At the end of its stroke, a hydraulic piston is slowed by a 27.94 mm hub that enters this ring and traps oil at up to 297 bar. The ring sits in a 35 mm recess with 10.2 mm of length between the recess floor and a snap ring; a 30 mm hole runs on through the floor. The hub arrives at 329 mm/s, may be slightly off centre, and has a tip that tapers to 27.14 mm over 6 mm. Leakage past it must stay small enough for a landing below 100 mm/s. We need 450 a year.

A fixed ring this tight would scrape an off-centre hub, so this one floats. Its 34.4 mm outside leaves 0.3 mm all round in the recess, and its 10 mm length leaves 0.2 mm endwise. Trapped oil presses it onto the recess floor, where it covers the 30 mm hole and seals on the ring from there to 34.4 mm.

The bore is 28 mm, for 0.06 mm of play on the hub. High pressure outside tries to close it. With 297 bar outside and none inside, the bore's hoop stress is 176 MPa; in bronze that shrinks the diameter by 0.045 mm, so the hub still runs free.

Phosphor bronze slides well on an iron or steel hub and turns cleanly from bar. Both inner edges have a 0.5 mm chamfer to guide the hub in, so the bush fits either way round.

The model, in FreeCAD:

```python
"""Head cushion bush."""

import FreeCAD as App
import Part
from FreeCAD import Vector

LEAD_IN = 0.5
HEAD_CUSHION = {"bore": 28, "recess": 35}
BUSH_L = 10
BUSH_FLOAT = 0.3


def ring(inner, outer, z, width):
    base = Vector(0, 0, z)
    return Part.makeCylinder(outer / 2, width, base).cut(Part.makeCylinder(inner / 2, width, base))


cushion = HEAD_CUSHION

bush = ring(cushion["bore"], cushion["recess"] - 2 * BUSH_FLOAT, 0, BUSH_L)
bore_edges = [
    e for e in bush.Edges
    if isinstance(e.Curve, Part.Circle) and abs(e.Curve.Radius - cushion["bore"] / 2) < 1e-6
]
bush = bush.makeChamfer(LEAD_IN, bore_edges)

result = bush
Part.show(result)
```
